- This part joins a motor's magnet ring to a steel spindle. Datum: the ring's lower face, heights upward.
- Spindle: ground seat 25.04 mm in diameter from −3 to 27, above a shoulder of 26.5 mm at −3. The part goes on from the top.
- Magnet ring: bore 51.00, outside 61.8, height 27 mm, 190 g. It is brittle, so it can't be pressed on; it follows once this part is on the spindle.
- The stator round the ring has a bore of 63 mm.
- Torque 6.7 N·m at peak; speed up to 4,000 rpm; both directions.
- Quantity: 200 a year.

Two joints matter here: a press fit inside and a glued one outside. I turn the hub from aluminium, which keeps the spinning mass low, and cut bore and ring seat in one chucking so that the magnets run true.

The bore is 25.00 mm. Its 0.04 mm of interference presses with about 50 MPa, which at a friction of 0.1 holds over 100 N·m. Pressing swells the outside by some 0.02 mm. I therefore turn it to 50.96, and the magnet ring still slides on with room for glue. Over that seat, 6.7 N·m is only 0.06 MPa of shear.

A 55 mm collar, 3 mm high, stops the ring at its height and rests on the spindle's shoulder. A slight taper at the bore's foot starts the press fit; the upper edges are chamfered. The surface stays bare, without anodising, for the glue.

The model, in OpenSCAD:

```openscad
// Rotor hub.

$fn = 96;

ROTOR_ID = 51;
ROTOR_H = 27;
HUB_COLLAR = 3;
SHAFT_D = 25;

// A profile of (radius, z) corners, revolved about z.
module turned(profile) {
    rotate_extrude() polygon(profile);
}

turned([
    [SHAFT_D / 2, 1 - HUB_COLLAR],
    [SHAFT_D / 2 + 0.3, -HUB_COLLAR],
    [ROTOR_ID / 2 + 2, -HUB_COLLAR],
    [ROTOR_ID / 2 + 2, 0],
    [ROTOR_ID / 2 - 0.02, 0],
    [ROTOR_ID / 2 - 0.02, ROTOR_H - 0.5],
    [ROTOR_ID / 2 - 0.5, ROTOR_H],
    [SHAFT_D / 2 + 0.5, ROTOR_H],
    [SHAFT_D / 2, ROTOR_H - 0.5]
]);
```
